This is the hand lever of a valve, 3,000 a year, used outdoors with gloves. Datum: stem axis, x along the lever, z from the valve's top flange.

It drives a 13.9 mm square that ends at z 30, and stands on a plate at z 3 with a 20 mm hole. Bolt heads reach z 8.3 at x 27 to 43. Stop tabs, x 46.5 to 49.5 and up to z 15, stand 9.7 mm off the centreline at the end positions and must be met half a degree later.

Underneath hangs a latch trigger, 21 mm wide, on a 5 mm pivot at x 108, z 14. It swings 10° and needs close side guidance and an end stop each way: its upper edge is at x 74, z 14 latched, and at x 194, z 15 squeezed. A spring, 14 mm outside and 11 inside, rises from it to x 173.6, z 20.1, leaning 12° outward.

Torque is 60 N m with at most 350 N at mid-grip. Reach: 275 mm.

The effort sets the length. With the end at 246 mm the grip centres on 190 mm, and 60 N m takes 316 N.

Ductile iron stands knocks, and sand casting gives the hollow grip in one piece. The hollow faces down and has 1.5° of draft, so it draws from the sand. The grip is 32 mm wide with walls of about 4 mm. Two cast ribs stop the trigger, and a pip centres the spring. Lands on both sides are milled to 21.3 mm apart, since a cast face would not guide the trigger closely enough.

The waist is 19 mm wide and meets the stop tabs; its underside at z 10 passes over the bolt heads. The hub is faced at z 3 and broached through, 14 mm square. An M8 cross hole with a spot face takes a bolt that bears on the stem's square and stops rattle. A pointer behind the hub reaches 23 mm from the axis.

CAD program (CadQuery, mm):

```python
"""Lever."""

from math import radians, sqrt, tan

import cadquery as cq

DRAFT = 2
BLEND = 3
EDGE = 2
SQUARE = 14
PLATE_T = 3
LEVER_L, LEVER_TOP, POINTER_L, HUB_D, HUB_FOOT_D, HUB_BOLT_Z = 246, 32, 23, 34, 29, 18
HUB_Z = PLATE_T  # the hub stands on the notch plate and covers its hole
LEVER_BACK = [(LEVER_L + 1, 27.5), (40, LEVER_TOP), (-POINTER_L - 1, 31.5)]
LEVER_BELLY = [(-POINTER_L - 1, 23), (-15, 16.5), (-14.7, 10.5), (19.5, 10.5), (25, 18.5), (30, 18.5), (37, 10), (90, 10),
               (98, 6.5), (120, 6.5), (134, 16), (230, 12.5), (LEVER_L + 1, 15)]
FLARE_X, PADS_X, PAD_L, PAD_SLOPE = (53, 64), (68, 109), 21, 40
LEVER_W, WAIST_W, PAD_W, POINTER_W, PLAN_R, SPOT_Y, SPOT_D = 32, 19, 35, 8, 10, 15.5, 16
CHANNEL_X, CHANNEL_W, CHANNEL_TOP, RIBS_X, RIB_T, COAT_ROOM = (64, 240), 23, 23.5, (74, 194), 6, 0.1
GUIDE_X, GUIDE_RAMP, GUIDE_PLAY, GUIDE_STOCK, GUIDE_TOP = (86, 122), 4, 0.3, 1.5, 23  # milled lands that guide the trigger
LEVER_PARTING, LEVER_DRAFT = 24, 1.5
PIVOT_X = 108
PIVOT_Z = 14
PIVOT_HOLE = 5.2
NOSE_X = 55.5
SHOULDER_X = 60
SHOULDER_TOP = 5.5
KNEE = (112, 4.5)
TAIL_ANGLE = 12
TAIL_X = 230
TRIGGER_RIM = [(TAIL_X, -12.5), (206, -3), (131, 14), (113, 21.6), (102, 21.6), (92, 15), (76, 15), (SHOULDER_X, SHOULDER_TOP)]
TRIGGER_W = 21
TRIGGER_T = 2.5
SQUEEZE = 10
SPRING_D, WIRE_D, SPRING_AT = 14, 1.5, 57
SPRING_L = 25.5
PIP_D = 8
PIP_L = 6
PIP_TAPER = 15
BOLT_D = 8


def mirrored(points):
    """A half section followed by its mirror image about y = 0."""
    return points + [(x, -y) for x, y in reversed(points) if y]


def polygon(points):
    """A sketch of the closed polygon through the points."""
    return cq.Sketch().face(cq.Wire.makePolygon([cq.Vector(x, y, 0) for x, y in points], close=True))


def across(x, z, y=0):
    """The workplane of a cross hole along -y."""
    return cq.Workplane("XZ", origin=(x, y, z))


def drafted(outline, height, angle):
    """The outline raised from z = 0, leaning in by angle."""
    return cq.Workplane("XY").placeSketch(outline).extrude(height, taper=angle)


def trigger_side():
    """The line to which the trigger's walls and nose are trimmed, seen from the side, with room for the coat."""
    rim = cq.selectors.BoxSelector((SHOULDER_X + 1, 1 - LEVER_TOP, -1), (TAIL_X + 1, LEVER_TOP, 1))
    side = (
        polygon([(NOSE_X, SHOULDER_TOP), (NOSE_X, -LEVER_TOP), (TAIL_X - 4, -LEVER_TOP), *TRIGGER_RIM])
        .vertices(rim)
        .fillet(2 * TRIGGER_T)
        .reset()
    )
    return cq.Sketch().face(side.wires().val().offset2D(COAT_ROOM)[0])


def lever_channel():
    """The hollow under the lever, with two lands that guide the trigger, two ribs that end its swing and a pip for the spring."""
    wall, land = CHANNEL_W / 2 + (PIVOT_Z - HUB_Z) * tan(radians(LEVER_DRAFT)), (TRIGGER_W + GUIDE_PLAY) / 2 - GUIDE_STOCK
    pip_lean = PIP_L * tan(radians(PIP_TAPER))
    depth = CHANNEL_TOP - HUB_Z
    mouth = (
        polygon(mirrored([(CHANNEL_X[1], wall), (GUIDE_X[1] + GUIDE_RAMP, wall), (GUIDE_X[1], land),
                          (GUIDE_X[0], land), (GUIDE_X[0] - GUIDE_RAMP, wall), (CHANNEL_X[0], wall)]))
        .vertices()
        .fillet(PLAN_R / 2)
    )

    trigger = across(0, 0, LEVER_W).placeSketch(trigger_side()).extrude(2 * LEVER_W)
    side = across(0, 0, LEVER_W).rect(LEVER_L, CHANNEL_TOP, centered=False).extrude(2 * LEVER_W)
    root, tip = RIB_T / 2, RIB_T / 2 - depth * tan(radians(DRAFT))
    for x, swing in zip(RIBS_X, (0, SQUEEZE)):
        rib = (
            across(x, 0, LEVER_W)
            .polyline([(-root, CHANNEL_TOP), (-tip, HUB_Z), (tip, HUB_Z), (root, CHANNEL_TOP)])
            .close()
            .extrude(2 * LEVER_W)
            .cut(trigger.rotate((PIVOT_X, 0, PIVOT_Z), (PIVOT_X, -1, PIVOT_Z), swing))
        )
        side = side.cut(rib)
    side = side.edges("|Y").edges(">Z").fillet(BLEND)

    pip = (
        cq.Workplane("XZ")
        .polyline([(0, -PIP_L), (PIP_D / 2 - pip_lean, -PIP_L), (PIP_D / 2, 0), (SPRING_D / 2 + WIRE_D, 0),
                   (SPRING_D / 2 + WIRE_D + pip_lean, PIP_L), (0, PIP_L)])
        .close()
        .revolve(360, (0, 0, 0), (0, 1, 0))
        .edges("%CIRCLE")
        .edges(cq.selectors.RadiusNthSelector(1))
        .fillet(EDGE)
        .translate((SPRING_AT, 0, TRIGGER_T + COAT_ROOM + SPRING_L))
        .rotate((0, 0, 0), (0, 1, 0), TAIL_ANGLE)
        .translate((KNEE[0], 0, KNEE[1]))
    )
    return (
        drafted(mouth, depth, LEVER_DRAFT)
        .faces(">Z")
        .edges()
        .fillet(EDGE)
        .translate((0, 0, HUB_Z))
        .intersect(side)
        .cut(pip)
    )


def lever_plan():
    """Pointer, hub, waist and grip, seen from above."""
    # Where the hub's circle meets the waist and the pointer
    waist_x = sqrt((HUB_D / 2) ** 2 - (WAIST_W / 2) ** 2)
    slope = (WAIST_W - POINTER_W) / 2 / POINTER_L
    a, b, c = 1 + slope**2, slope * WAIST_W / 2, (WAIST_W / 2) ** 2 - (HUB_D / 2) ** 2
    pointer_x = (-b - sqrt(b**2 - a * c)) / a
    pointer_y = WAIST_W / 2 + slope * pointer_x
    outline = (
        cq.Workplane("XY")
        .moveTo(LEVER_L, LEVER_W / 2)
        .lineTo(FLARE_X[1], LEVER_W / 2)
        .lineTo(FLARE_X[0], WAIST_W / 2)
        .lineTo(waist_x, WAIST_W / 2)
        .threePointArc((0, HUB_D / 2), (pointer_x, pointer_y))
        .lineTo(-POINTER_L, POINTER_W / 2)
        .lineTo(-POINTER_L, -POINTER_W / 2)
        .lineTo(pointer_x, -pointer_y)
        .threePointArc((0, -HUB_D / 2), (waist_x, -WAIST_W / 2))
        .lineTo(FLARE_X[0], -WAIST_W / 2)
        .lineTo(FLARE_X[1], -LEVER_W / 2)
        .lineTo(LEVER_L, -LEVER_W / 2)
        .close()
    )
    return (
        cq.Sketch()
        .face(outline.val())
        .vertices(cq.selectors.BoxSelector((0, -LEVER_W, -1), (LEVER_L + 1, LEVER_W, 1)))
        .fillet(PLAN_R)
        .reset()
        .vertices(cq.selectors.BoxSelector((-POINTER_L - 1, -LEVER_W, -1), (-HUB_D / 4, LEVER_W, 1)))
        .fillet(POINTER_W / 2)
        .reset()
    )


def lever_casting():
    """Pointer, hub, waist and grip."""
    foot = LEVER_PARTING - HUB_Z
    bounds = (
        across(0, 0, PAD_W)
        .polyline([LEVER_BACK[-1], *LEVER_BELLY, LEVER_BACK[0]])
        .threePointArc(LEVER_BACK[1], LEVER_BACK[2])
        .close()
        .extrude(2 * PAD_W)
    )
    lever = (
        drafted(lever_plan(), LEVER_PARTING, LEVER_DRAFT)
        .mirror("XY", union=True)
        .translate((0, 0, LEVER_PARTING))
        .intersect(bounds)
    )
    lever = lever.faces(">Z").edges().fillet(BLEND)

    # Raised pads on both cheeks, sloping off at the top
    pad = cq.Sketch().rect(PAD_L, PAD_W).vertices().fillet(PLAN_R / 2).reset()
    cheeks = drafted(pad, BLEND, PAD_SLOPE).union(drafted(pad, LEVER_PARTING, LEVER_DRAFT).mirror("XY"))
    for x in PADS_X:
        lever = lever.union(cheeks.translate((x, 0, LEVER_PARTING)))
    lever = lever.intersect(bounds)

    hub_foot = cq.Solid.makeCone(
        HUB_FOOT_D / 2 - foot * tan(radians(LEVER_DRAFT)), HUB_FOOT_D / 2, foot, cq.Vector(0, 0, HUB_Z)
    )
    return lever.union(cq.Workplane(obj=hub_foot)).cut(lever_channel())


lever = lever_casting()
lever = lever.cut(cq.Workplane("XY").rect(SQUARE, SQUARE).extrude(2 * LEVER_TOP))
lever = lever.cut(
    cq.Workplane("XY", origin=(sum(GUIDE_X) / 2, 0, 0))
    .rect(GUIDE_X[1] - GUIDE_X[0] + 4 * GUIDE_RAMP, TRIGGER_W + GUIDE_PLAY)
    .extrude(GUIDE_TOP)
    .edges("|Z")
    .fillet(PLAN_R / 2)
)
lever = lever.cut(across(PIVOT_X, PIVOT_Z, LEVER_W).circle(PIVOT_HOLE / 2).extrude(2 * LEVER_W))
lever = lever.cut(across(0, HUB_BOLT_Z).circle(BOLT_D / 2).extrude(HUB_D))
# Spot face for the lock nut
lever = lever.cut(across(0, HUB_BOLT_Z, -SPOT_Y).circle(SPOT_D / 2).extrude(HUB_D))

result = lever
```
